- Flexible blade that flaps under water at 1 to 3 Hz and yields to the stroke, so that it throws water backward.
- Datum: midway between two M3 screws, 8 apart along the span, on the inner face; height runs toward the trailing edge.
- Inner side: a flat paddle, 16 wide, up to height 10.
- Outer side: a clamping strip, 30 wide, from height -6 to 10.
- Above the clamp the blade stands 13° further outward.
- Span at least 200; room for 280 in span and 130 in height.
- Water force 10 N either way, at about height 54.
- Ten a year, and other outlines will be wanted for trials.

Changing outlines rule out a mould. The blade is laser-cut from 2.5 mm polypropylene sheet and bent hot over a form. Acetal sheet would stand more stress, but at the same thickness it is about twice as stiff and would yield less to the stroke.

The outline follows a dolphin's fluke: a root 64 mm wide, swept tips and a hollow trailing edge, 240 mm in span. The tips are rounded to 2.5 mm. The bend has an inner radius of 10 mm and begins just above height 10, so the clamp grips flat sheet.

The root is the weak place. At the clamp's edge the moment is 10 x 44 = 440 N mm. Spread over the full width there, 77 mm, it gives 5.5 MPa; over the strip's 30 mm it gives 14, and over the paddle's 16 mm, when the blade is pushed inward, 26. Polypropylene endures about 10, so with only these two to clamp it, as now, the root is too weak, by up to 2.6 times. The strip's designer is therefore asked for a strip 60 mm wide and 4 mm thick, and for a second one like it between the paddle and the blade: 440 N mm over 60 mm gives 7 MPa either way. The blade takes both without a change, as its root is 64 mm wide and flat to just above height 10. The second strip moves it 4 mm outward, and the M3 x 25 screws still reach through their nuts. The blade must not be run without both strips, and even with them the root must be cycled before it is trusted.

CAD program (FreeCAD, mm):

```python
"""Fin. Origin: between the screw holes, on its inner face. The blade is bent outward above the clamp."""

import math
import FreeCAD as App
import Part
from FreeCAD import Vector

M3_CLEAR = 3.4
FIN_T = 2.5
FIN_SCREW_PITCH = 8
FIN_ROOT, FIN_WAIST, FIN_SHOULDER, FIN_TIP = Vector(32, -6), Vector(50, 32), Vector(90, 77), Vector(126, 123)  # rear tips
FIN_NOTCH, FIN_HOLLOW = Vector(0, 86), Vector(68, 92)
FIN_TIP_R, FIN_ROOT_R = 2.5, 3
FIN_LEAN = 13  # the blade stands further out than the paddle
FIN_BEND_AT, FIN_BEND_R = 12, 10
BLADE = App.Placement(Vector(), App.Rotation(Vector(1, 0, 0), FIN_LEAN), Vector(0, FIN_BEND_AT, FIN_T / 2))  # the plane of a fin beyond its bend


def polar(radius, angle):
    return Vector(0, radius * math.cos(math.radians(angle)), radius * math.sin(math.radians(angle)))


def towards(start, end, distance):
    return start + (end - start).normalize() * distance


def tangent_centre(centre, joint, end):
    """Centre of the arc to end that continues smoothly at joint from an arc around centre."""
    normal, chord = joint - centre, end - joint
    return joint + normal * (chord.dot(chord) / (2 * chord.dot(normal)))


def arc(centre, start, end):
    middle = towards(centre, (start + end) * 0.5, centre.distanceToPoint(start))
    return Part.Arc(start, middle, end).toShape()


def fin_outline():
    """A dolphin's fluke: a narrow root, swept tips and a hollow trailing edge."""
    leading = Part.Arc(FIN_ROOT, FIN_WAIST, FIN_SHOULDER).toShape()
    trailing = Part.Arc(FIN_HOLLOW, FIN_NOTCH, Vector(-FIN_HOLLOW.x, FIN_HOLLOW.y)).toShape()
    front = tangent_centre(leading.Curve.Center, FIN_SHOULDER, FIN_TIP)
    back = tangent_centre(trailing.Curve.Center, FIN_HOLLOW, FIN_TIP)
    front_r = front.distanceToPoint(FIN_TIP)
    back_r = back.distanceToPoint(FIN_TIP)

    # the rounded tip lies inside the front arc's circle and outside the back one's
    a, b = front_r - FIN_TIP_R, back_r + FIN_TIP_R
    d = front.distanceToPoint(back)
    u = (back - front) * (1 / d)
    x = (a**2 - b**2 + d**2) / (2 * d)
    tip = front + u * x + Vector(u.y, -u.x) * math.sqrt(a**2 - x**2)
    tip_front = towards(front, tip, front_r)
    tip_back = towards(back, tip, back_r)

    side = [
        leading,
        arc(front, FIN_SHOULDER, tip_front),
        Part.Arc(tip_front, towards(tip, FIN_TIP, FIN_TIP_R), tip_back).toShape(),
        arc(back, tip_back, FIN_HOLLOW),
    ]
    other_side = [e.mirror(Vector(), Vector(1, 0, 0)) for e in reversed(side)]
    root = Part.makeLine(Vector(-FIN_ROOT.x, FIN_ROOT.y), FIN_ROOT)
    return Part.Face(Part.Wire([root] + side + [trailing] + other_side))


# side profile of the bent sheet
bend_start = FIN_BEND_AT - (FIN_BEND_R + FIN_T / 2) * math.tan(math.radians(FIN_LEAN / 2))
centre = Vector(0, bend_start, FIN_T + FIN_BEND_R)
below = [centre + polar(FIN_BEND_R + FIN_T, a - 90) for a in (0, FIN_LEAN / 2, FIN_LEAN)]
above = [centre + polar(FIN_BEND_R, a - 90) for a in (0, FIN_LEAN / 2, FIN_LEAN)]
reach = polar(FIN_TIP.y, FIN_LEAN)
root_below, root_above = Vector(0, FIN_ROOT.y, 0), Vector(0, FIN_ROOT.y, FIN_T)
profile = Part.Wire([
    Part.makeLine(root_below, below[0]),
    Part.Arc(*below).toShape(),
    Part.makeLine(below[2], below[2] + reach),
    Part.makeLine(below[2] + reach, above[2] + reach),
    Part.makeLine(above[2] + reach, above[2]),
    Part.Arc(*reversed(above)).toShape(),
    Part.makeLine(above[0], root_above),
    Part.makeLine(root_above, root_below),
])
sheet = Part.Face(profile).translated(Vector(-FIN_TIP.x, 0, 0)).extrude(Vector(2 * FIN_TIP.x, 0, 0))

blade = fin_outline().translated(Vector(0, 0, -FIN_BEND_AT)).extrude(Vector(0, 0, 2 * FIN_BEND_AT))
fin = sheet.common(blade.transformed(BLADE.toMatrix()))

root = [
    e for e in fin.Edges
    if abs(e.CenterOfMass.y - FIN_ROOT.y) < 0.01 and abs(e.CenterOfMass.x) > FIN_ROOT.x - 1
]
fin = fin.makeFillet(FIN_ROOT_R, root)

for x in (-FIN_SCREW_PITCH / 2, FIN_SCREW_PITCH / 2):
    fin = fin.cut(Part.makeCylinder(M3_CLEAR / 2, FIN_T + 2, Vector(x, 0, -1)))

result = fin
Part.show(result)
```
